A stator tooth, 14 mm wide, needs an insulator on each end of the stack to carry the coil's end turns; with 24 in a motor, 48,000 are used a year. Distances run outward from the motor's axis and up from the stack's face. The turns lie 50.1 to 73.2 mm out, the first bending round the tooth at 7.3 mm from its centre line, and the slot liners stand up 2.5 mm beside the tooth. A 3 mm hole waits at 79 mm. Rotor parts reach 46.5 mm and the housing starts at 83.3 mm. At the rear a wiring carrier rests 18 mm up. A 4 mm winding needle passes between neighbours, 30 degrees apart, and all is later potted and runs at up to 140 °C.

The part is pressed by tight wire and then lives hot, so it is PPS with 40% glass. At 48,000 a year it is injection-moulded, with a shape that opens straight along the motor's axis.

A hollow saddle, 14 mm wide at the stack's face, rises straight for 2.5 mm beside the liner's cuffs and then arches at 6.95 mm radius, so the first turn bends over a round back. Two cheeks, 18 mm high, fence the turns at 49.4 and 73.65 mm. The inner cheek is only 21 mm wide, which leaves 4.4 mm between neighbours for the needle; the outer one is 28 mm.

A foot behind the outer cheek reaches 82 mm and carries a 2.8 mm peg that sets the part on its tooth. Walls are 1.8 mm at the stack's face, and 1 degree of draft thins the cheeks to 1.2 mm at the top. The saddle's straight outer sides each lean in by 0.05 mm over their 2.5 mm, which is 1.1 degrees: upright, they would have no draft and would scrape along the mould as it opens.

CAD program (CadQuery, mm):

```python
"""Tooth insulator. Sits on the end of the tooth on +x; z = 0 is the face of the stack."""

import cadquery as cq

TOOTH_WIDE = 14
PIN_CIRCLE_R = 79
LINER_CUFF = 2.5
INSULATOR_WALL = 1.8
INSULATOR_HIGH = 18
INSULATOR_DRAFT = 1
CHEEK_AT = (49.4, 73.65)  # inner, outer
CHEEK_WIDE = (21, 28)
FOOT_REACH = 82
FOOT_WIDE = 10
PEG_D = 2.8
PEG_LONG = 3


def saddle_section(x, radius, lean):
    """The arch that the end turns lie on, across a tooth."""
    return (
        cq.Workplane("YZ", origin=(x, 0, 0))
        .moveTo(radius - lean, LINER_CUFF)
        .threePointArc((0, LINER_CUFF + radius - lean), (lean - radius, LINER_CUFF))
        .lineTo(-radius, 0)
        .lineTo(radius, 0)
        .close()
    )


inner, outer = CHEEK_AT
wall = INSULATOR_WALL

insulator = cq.Workplane("XY")
for x, wide in zip((inner - wall / 2, outer + wall / 2), CHEEK_WIDE):
    insulator = insulator.moveTo(x, 0).rect(wall, wide)
insulator = insulator.extrude(INSULATOR_HIGH, taper=INSULATOR_DRAFT)
insulator = insulator.union(
    saddle_section(inner - wall / 2, TOOTH_WIDE / 2, 0.05).extrude(outer - inner + wall)  # the lean is draft
)

hollow = TOOTH_WIDE / 2 - wall
pocket = (
    cq.Workplane("XY")
    .moveTo((inner + outer) / 2, 0)
    .rect(outer - inner, TOOTH_WIDE)
    .extrude(INSULATOR_HIGH, taper=INSULATOR_DRAFT)
    .intersect(saddle_section(inner, hollow, 0.1).extrude(outer - inner))
)
insulator = insulator.cut(pocket)

foot_start = outer + wall / 2
foot = (
    cq.Workplane("XY")
    .moveTo((foot_start + FOOT_REACH) / 2, 0)
    .rect(FOOT_REACH - foot_start, FOOT_WIDE)
    .extrude(wall, taper=INSULATOR_DRAFT)
)
insulator = (
    insulator.union(foot)
    .edges(cq.selectors.NearestToPointSelector((outer + wall, 0, wall)))
    .fillet(wall / 3)
)

peg = (
    cq.Workplane("XY")
    .moveTo(PIN_CIRCLE_R, 0)
    .circle(PEG_D / 2)
    .extrude(-PEG_LONG, taper=INSULATOR_DRAFT)
    .faces("<Z")
    .edges()
    .chamfer(0.3)
)

result = insulator.union(peg)
```
